Lower housing of a robot vacuum's emptying station; 230 V inside, so it must be self-extinguishing. 100,000 a year. Datum: docked robot's centre on the floor, y rearward.

- Deck: lands at z 81, covers x ±132, y 144–250; screws (±119, 176.5), (±119, 237.5).
- Fan: rubber foot 50 across at (90, 207); exhausts rearward through foam at x 51–110, z 10–60, apart from the electrics; two leads cross at y 180.
- Supply: centre (−80, 214), z 11, holes 57 × 31.5.
- Board: z 66, holes (±28, 177), (−28, 211), prop (27, 205).
- Air duct: screws (±26.5, 228), z 23.5; nozzle opening 40 × 22 at z 36.5.
- Docking saddle: rim at y 164.2; screws x ±60, z 45, seat y 156.
- Contacts, 8 wide: screws x ±71.1, z 31.5, seat y 157.9; stops x ±46.8; leads pass the wall at x 0, z 18.5.
- Beacon window: 102 × 19, z 69.5; beams at x 0 and ±29.
- Buzzer: grille at x −62, z 71.5, front.
- Cord: hole 11.1 with flats 10 apart, above and below, x 36, z 16, rear.
- Feet: 8 across, (±106, 176), (±100, 239).

Nearly everything stands on the floor and goes in from above, so the base is an open tub moulded in flame-retardant ABS. Walls are 2 mm, with 0.7° of draft: over 80 mm that costs only 1 mm a side.

The front wall stands at y 164, just behind the saddle's rim. The deck reaches 20 further forward, so a shelf at the tub's edge closes that overhang from below.

A wall at x 50 makes a chamber for the fan. Nine slots, 3 × 41, let its air out behind; a notch passes the two leads. The fan's rubber foot is pressed into a ring of 49, which holds it against the starting torque.

The board's three screw posts are over 60 high. As solid pillars they would sink, so they are cored from below, with only the last 6 mm a screw boss.

Outside, bosses carry saddle and contacts. Each contact lies between two ribs that keep it from turning. These, the front openings and the rear slots can't be drawn upward, so one slide works at the front and one at the back.

The model, in CadQuery:

```python
"""Station base."""

import math
import cadquery as cq

SIDES = (1, -1)  # +x, called right, and -x
DRAFT, FINE_DRAFT, SHUT_DRAFT = 1, 0.6, 3  # walls; ribs and bores; steel that shuts on steel
WALL, THIN = 2, 1.6
BOSS, PILOT, CLEAR = 6.2, 2.3, 3.2  # for 2.9 thread-forming screws
SMALL_BOSS = 4.6
SMALL_PILOT = 1.75
ROOT = WALL / 2
THIN_ROOT = THIN / 2
PORT_Z = 36.5
PLATE_ANGLE = 15
PLATE_R = 149.5
DOCK_X, DOCK_FRONT, DOCK_REAR, DOCK_CORNER = 132, 144, 250, 17
BASE_FRONT = 164
BASE_LOW = 1
BAND = 81
BEACON, BEACON_Z, BEACON_EYES = (102, 19), 69.5, 29
GRILLE_X, GRILLE_SLOTS = -62, 5
DOCK_SCREWS = [(119, 176.5), (119, 237.5)]
VACUUM = (90, 207)
PARTITION_X, MOTOR_LEADS_Y = 50, 180
SUPPLY_AT = (-80, 214)
SUPPLY_HOLES = (57, 31.5)
SUPPLY_Z = 11
DOCK_BOARD_Z = 66
DOCK_BOARD_SCREWS, DOCK_BOARD_PROP = [(28, 177), (-28, 177), (-28, 211)], (27, 205)
INTAKE_SCREWS = [(26.5, 228), (-26.5, 228)]
CONTACT_W, CONTACT_T, CONTACT_BEND, CONTACT_Z, CONTACT_HOLE, CONTACT_LEADS_Z = 8, 0.3, 1.5, 31.5, 4.2, 18.5
CONTACT_LEGS, CONTACT_TURNS = (9, 21, 13, 12), (10, 50, -120)  # from the foot to the tail
SADDLE_SCREWS, SADDLE_SEAT = [(60, 45), (-60, 45)], 156  # x and z; y
EXHAUST = (51.5, 110, 10, 60)  # x and z of its filter
CORD = (36, 16)
FEET = [(106, 176), (100, 239)]
FOOT_H = 2.2

LEVEL = cq.Plane.XY()
UPRIGHT = cq.Plane.XZ()  # its z is the product's -y


def mirrored(places):
    """Each place, and its twin on the other side."""
    return [(side * x, y) for x, y in places for side in SIDES]


def polar(radius, angle):
    return radius * math.cos(math.radians(angle)), radius * math.sin(math.radians(angle))


def lean(height, angle=SHUT_DRAFT):
    return height * math.tan(math.radians(angle))


def block(x0, x1, y0, y1, z0, z1, corner=0, angle=DRAFT, frame=LEVEL):
    """Stands a rectangle at z0 and narrows it toward z1; a negative angle widens it."""
    height = abs(z1 - z0)
    length, width = x1 - x0, y1 - y0
    if angle < 0:  # drawn from its wide end
        angle = -angle
        spread = lean(height, angle)
        length, width = length + 2 * spread, width + 2 * spread
        corner = corner + spread if corner else 0
        z0, z1 = z1, z0
    outline = cq.Sketch().rect(length, width)
    if corner:
        outline = outline.vertices().fillet(corner)
    origin = frame.toWorldCoords(((x0 + x1) / 2, (y0 + y1) / 2, z0))
    plane = cq.Plane(origin, frame.xDir, frame.zDir * math.copysign(1, z1 - z0))
    return cq.Workplane(plane).placeSketch(outline).extrude(height, taper=angle)


def posts(places, d, z0, z1, angle=FINE_DRAFT, frame=LEVEL):
    """Round posts or holes, d across at z0 and narrowing toward z1."""
    height, way = abs(z1 - z0), cq.Vector(0, 0, math.copysign(1, z1 - z0))
    cone = cq.Solid.makeCone(d / 2, d / 2 - lean(height, angle), height, cq.Vector(0, 0, 0), way)
    return cq.Workplane(frame).workplane(offset=z0).pushPoints(places).eachpoint(lambda place: cone.moved(place), True)


def bosses(part, places, tip, root, small=False, deep=None, frame=LEVEL):
    """Screw bosses from their tip back to the wall, with their pilot holes."""
    end = tip + math.copysign(deep or abs(root - tip), root - tip)
    return (
        part
        .union(posts(places, SMALL_BOSS if small else BOSS, tip, root, -FINE_DRAFT, frame))
        .cut(posts(places, SMALL_PILOT if small else PILOT, tip, end, 0.5, frame))
    )


def screw_wells(part, places, seat, underside):
    """Hollow pillars up to seat, for screws that go in from below; the cup on each pilots the other half's boss."""
    return (
        part
        .union(posts(places, 9.2, seat + 1.5, underside + 1, -FINE_DRAFT))
        .cut(posts(places, BOSS + 0.3, seat, seat + 1.5, -15))
        .cut(posts(places, 6.2, seat - WALL, underside - 1, -FINE_DRAFT))
        .cut(posts(places, CLEAR, seat, seat - WALL, -FINE_DRAFT))
    )


def tall_bosses(part, places, tip, underside):
    """Bosses for small screws on pillars that are cored from below."""
    part = (
        part
        .union(posts(places, 7.4, tip - 6, underside + 1, -FINE_DRAFT))
        .cut(posts(places, 4.6, tip - 8, underside - 1, -FINE_DRAFT))
    )
    return bosses(part, places, tip, tip - 6, small=True)


def dock_block(z0, z1, inset=0, front=DOCK_FRONT, angle=DRAFT):
    return block(inset - DOCK_X, DOCK_X - inset, front + inset, DOCK_REAR - inset, z0, z1, DOCK_CORNER - inset, angle)


def opening(x, z, length, width, corner, y0, y1, along=(1, 0, 0)):
    """A hole through an upright wall, widening from y0 to y1."""
    frame = cq.Plane((x, 0, z), along, (0, -1, 0))
    return block(-length / 2, length / 2, -width / 2, width / 2, -y0, -y1, corner, -DRAFT, frame)


NOZZLE = (40, 22)
FACING_REAR = cq.Plane((0, 0, 0), (-1, 0, 0), (0, 1, 0))  # its z is the product's y, and its y points up


def contact_path():
    """A contact's middle line, in x and z, from the end of its foot."""
    points, heading = [(0, CONTACT_T / 2)], 0
    for leg, turn in zip(CONTACT_LEGS, (*CONTACT_TURNS, 0)):
        points.append(tuple(a + b for a, b in zip(points[-1], polar(leg, heading))))
        heading += turn
    return points


def contact_at(side):
    """The foot lies so that the nose touches the middle of the docked robot's plate."""
    (along, out), (x, y) = contact_path()[-2], polar(PLATE_R + CONTACT_BEND + CONTACT_T, 90 - PLATE_ANGLE)
    out -= (CONTACT_BEND + CONTACT_T / 2) / math.cos(math.radians(CONTACT_TURNS[-1] / 2))
    return cq.Plane((side * (x + along), y + out, CONTACT_Z), (-side, 0, 0), (0, -1, 0))


def front_openings(y0=BASE_FRONT - 2):
    """The nozzle's and the contact leads' holes, the beacon's window and the buzzer's grille, drawn out forward."""
    inside = BASE_FRONT + 4
    openings = [
        opening(0, PORT_Z, *NOZZLE, 3, inside, y0),
        opening(0, CONTACT_LEADS_Z, 7, 3.4, 1.5, inside, y0),  # behind the saddle and in front of a rib
        opening(0, BEACON_Z, *BEACON, 3, BASE_FRONT + 1.1, y0),
    ]
    for x, width in ((0, 1.4), *mirrored([(BEACON_EYES + 2.5, 8)])):  # a slit for the centre beam; the side beams open outward
        openings.append(opening(x, BEACON_Z, width, 8, 0.5, inside, y0))
    for k in range(GRILLE_SLOTS):
        step = k - GRILLE_SLOTS // 2
        openings.append(opening(GRILLE_X + 2 * step, BEACON_Z + 2 + 2 * step, 17 - 5 * abs(step), 1.3, 0.5, inside, y0, along=(1, 0, -1)))
    return openings


def back_openings(y1=DOCK_REAR + 2):
    """Exhaust slots and the cord's hole, drawn out backward"""
    inside = DOCK_REAR - 4
    low, high = EXHAUST[2] + 5, EXHAUST[3] - 4
    openings = [opening(x, (low + high) / 2, 3, high - low, 1, inside, y1) for x in range(PARTITION_X + 7, EXHAUST[1] - 4, 6)]
    x, z = CORD
    flats = block(x - 6, x + 6, z - 5, z + 5, -inside, -y1, angle=-FINE_DRAFT, frame=UPRIGHT)
    openings.append(posts([CORD], 11.1, -inside, -y1, -FINE_DRAFT, UPRIGHT).intersect(flats))
    return openings


SUPPLY_SCREWS = [(SUPPLY_AT[0] + i * SUPPLY_HOLES[0] / 2, SUPPLY_AT[1] + j * SUPPLY_HOLES[1] / 2) for i in SIDES for j in SIDES]
INTAKE_Z = PORT_Z - NOZZLE[1] / 2 - 2

floor, taper = BASE_LOW + WALL, 0.7


def floor_faces(part):
    return part.faces("+Z").filter(lambda face: abs(face.Center().z - floor) < 0.01)


base = dock_block(BAND, BASE_LOW, front=BASE_FRONT, angle=taper).faces("<Z").edges().fillet(2)
# closes the deck's overhang from below
shelf = dock_block(BAND, BAND + WALL, WALL + 0.2).intersect(
    block(-140, 140, 140, BASE_FRONT + DOCK_CORNER - 6, BAND, BAND + WALL)
)
base = (
    base
    .union(shelf)
    .cut(dock_block(BAND, floor, WALL, BASE_FRONT, taper))
    .cut(dock_block(BAND, BAND + WALL, WALL, BASE_FRONT, -taper))
)
# The wall that keeps the motor's exhaust from the electrics, with a notch that its two leads fill
base = base.union(
    block(PARTITION_X - 0.6, PARTITION_X + 0.6, BASE_FRONT + WALL - 0.1, DOCK_REAR - WALL + 0.1, BAND, floor, angle=-0.5)
)
partition_ends = base.edges(
    cq.selectors.BoxSelector((PARTITION_X - 2, BASE_FRONT, 30), (PARTITION_X + 2, DOCK_REAR, 50))
)
base = floor_faces(base).edges().add(partition_ends).fillet(ROOT)
# Under the shelf, along the front and round its corners
base = base.edges().filter(
    lambda edge: abs(edge.Center().z - BAND) < 0.01 and abs(edge.BoundingBox().ymin - BASE_FRONT) < 0.5
).fillet(THIN_ROOT)
base = base.cut(
    block(PARTITION_X - 2, PARTITION_X + 2, MOTOR_LEADS_Y - 2.3, MOTOR_LEADS_Y + 2.3, BAND, BAND - 2.2, angle=SHUT_DRAFT)
)

# Inside: seats of the motor, supply, board, duct and exhaust filter
base = tall_bosses(base, DOCK_BOARD_SCREWS, DOCK_BOARD_Z, BASE_LOW)
base = screw_wells(base, mirrored(DOCK_SCREWS), BAND - 6, BASE_LOW)
base = (
    base
    .union(posts([VACUUM], 52.4, floor, floor + 4))
    .union(block(-18, 18, BASE_FRONT + 9, BASE_FRONT + 10.8, floor, INTAKE_Z))
    .union(posts([DOCK_BOARD_PROP], 2.6, DOCK_BOARD_Z, floor, -FINE_DRAFT))
)
roots = [edge for face in floor_faces(base).vals() for wire in face.innerWires() for edge in wire.Edges()]
base = base.newObject(roots).fillet(THIN_ROOT)
base = base.cut(posts([VACUUM], 49, floor + 4, floor))
base = base.union(posts(mirrored(FEET), 11.4, floor, FOOT_H + WALL))
base = bosses(base, SUPPLY_SCREWS, SUPPLY_Z, floor, small=True, deep=6.5)
base = bosses(base, INTAKE_SCREWS, INTAKE_Z, floor, small=True)
base = base.cut(posts(mirrored(FEET), 8.6, BASE_LOW, FOOT_H))
for x in (EXHAUST[0] + 14, EXHAUST[1] - 14):
    base = base.union(block(x - 0.7, x + 0.7, DOCK_REAR - 10, DOCK_REAR - 1.5, floor, EXHAUST[2]))

# Outside, on the front: the saddle's bosses, and for each contact a seat between two ribs and a stop
base = bosses(base, SADDLE_SCREWS, SADDLE_SEAT, BASE_FRONT + 1.5, deep=8.2, frame=FACING_REAR)
for side in SIDES:
    seat = contact_at(side)
    wall = seat.origin.y - BASE_FRONT - 1.5
    base = bosses(base, [(CONTACT_HOLE, 0)], 0, wall, small=True, deep=6.8, frame=seat)
    for y in (-CONTACT_W / 2 - 0.8, CONTACT_W / 2 + 0.8):
        base = base.union(block(1.5, 8, y - 0.6, y + 0.6, 1.5, wall, angle=-FINE_DRAFT, frame=seat))
    base = base.union(posts([(sum(CONTACT_LEGS[:2]) - 1.5, 0)], 2.6, 1, wall, -FINE_DRAFT, seat))

for hole in front_openings() + back_openings():
    base = base.cut(hole)

result = base
```
